- Job: carries the sideways (roll) joint of a 3 kg walking robot's leg. At the hip it hangs from a turning hub; at the ankle, upside down, it stands on the sole.
- Datum: the roll axis, where the leg's pitch axis crosses it.
- Servo horn: face 43 mm behind the datum, 21 mm across, four M2 on a 14 mm circle.
- Front pivot: flanged ball bearing 3 × 8 × 4, flange 9.5 × 0.9. Its inner ring bears on a standoff 15.8 mm ahead.
- Hub: face 30 mm above the axis, centred on the datum, four M2 on a 10 mm circle, centre screw to be reached.
- Sole: on that same face, M2 threads 8.5 mm each side, 9.5 mm ahead and 34 mm behind.
- The leg's parts between the supports sweep a 26 mm radius. When the leg swings forward, its cheeks, 44 mm apart, pass either side of the front pivot.
- Load: 29.4 N on one leg; roll torque up to 2 N m.
- Eight a year, used indoors.

The bracket must span two supports 59 mm apart and stay clear of a 26 mm sweep. A U bent from 5052 sheet does it in one piece, laser cut, with no tooling for eight a year.

The web's inner face is 28 mm from the axis, 2 mm outside the sweep. The hub's M2 screws have their heads on this face: pan heads, 1.6 mm high, leave 0.4 mm. Socket heads, 2 mm high, would leave nothing and must not be used. The cheeks are 24 mm wide, so the leg's cheeks pass on both sides.

The horn's 2 N m twists the web. At the sole's screw holes 19.6 mm of its width remains, so 2 mm sheet sees 3 × 2000 / (19.6 × 2²) = 77 MPa of shear. Sheet of 1.2 mm would see 213 MPa and yield.

The bearing's seat is reamed to 7.99 mm for a press fit, with the flange outside. The web has both hole patterns, hub and sole, so one piece serves hip and ankle. Three slots in each cheek save weight.

The part in CadQuery (millimetres):

```python
"""Roll bracket. Origin on the roll axis, web on top; upside down it carries the sole."""

import cadquery as cq

T, HEAVY_T = 1.2, 2                          # the leg's thin sheet, and this bracket's heavy one
M2_CLEAR = 2.2
FACE = 17
HORN = 22
HORN_PCD = 14
LOW_CASE = 24
LOW_BACK = LOW_CASE - FACE
HUB_PCD = 10
BEARING_D = 8
BEARING_W = 4
FLANGE_T = 0.9
BEARING_SEAT = BEARING_D - 0.01
STANDOFF_L = 5
ROLL_REACH = 30
YOKE_FRONT = -12
YOKE_REAR = 14
ROLL_Y = YOKE_REAR + LOW_BACK                # the roll servo lies behind the pitch servo
FRONT_IDLER = YOKE_FRONT + T - STANDOFF_L
ROLL_FRONT, ROLL_REAR, ROLL_W = FRONT_IDLER - (BEARING_W - FLANGE_T - HEAVY_T), ROLL_Y + HORN, 24
ROLL_SLOTS, ROLL_SLOT = (11, 16, 21), (12, 2)
FOOT_SCREWS = [(x, y) for x in (-8.5, 8.5) for y in (-9.5, 34)]
BOTH = (1, -1)
HORN_HOLES = [(a * HORN_PCD / 8 ** 0.5, b * HORN_PCD / 8 ** 0.5) for a in BOTH for b in BOTH]
HUB_HOLES = [(a * HUB_PCD / 8 ** 0.5, b * HUB_PCD / 8 ** 0.5) for a in BOTH for b in BOTH]


def channel(inside, legs, width, t=T):
    """A U bent from sheet, to a radius of t: the legs stand on z = 0, the web's outside lies on z = legs."""
    outer = (
        cq.Workplane("XY")
        .box(width, inside + 2 * t, legs, centered=(True, True, False))
        .edges("|X and >Z").fillet(2 * t)
    )
    inner = (
        cq.Workplane("XY")
        .box(width, inside, legs - t, centered=(True, True, False))
        .edges("|X and >Z").fillet(t)
    )
    return outer.cut(inner)


half, middle = ROLL_W / 2, (ROLL_FRONT + ROLL_REAR) / 2
legs = ROLL_REACH + half + 1

profile = (
    cq.Workplane("XZ")
    .moveTo(-half, ROLL_REACH)
    .lineTo(-half, 0)
    .threePointArc((0, -half), (half, 0))
    .lineTo(half, ROLL_REACH)
    .close()
    .pushPoints([(0, 0)]).circle(BEARING_SEAT / 2)
    .pushPoints([(0, z) for z in ROLL_SLOTS]).slot2D(*ROLL_SLOT)
    .extrude(100, both=True)
)

bracket = (
    channel(ROLL_REAR - ROLL_FRONT, legs, ROLL_W, HEAVY_T)
    .translate((0, middle, ROLL_REACH - legs))
    .intersect(profile)
)

horn_holes = (
    cq.Workplane("XZ", origin=(0, ROLL_REAR + HEAVY_T, 0))
    .pushPoints(HORN_HOLES).circle(M2_CLEAR / 2)
    .extrude(HEAVY_T)
)
web_holes = (
    cq.Workplane("XY", origin=(0, 0, ROLL_REACH))
    .pushPoints(HUB_HOLES + FOOT_SCREWS).circle(M2_CLEAR / 2)
    .pushPoints([(0, 0)]).circle(3.5 / 2)     # way to the hub's centre screw
    .extrude(-HEAVY_T)
)

result = bracket.cut(horn_holes).cut(web_holes)
```
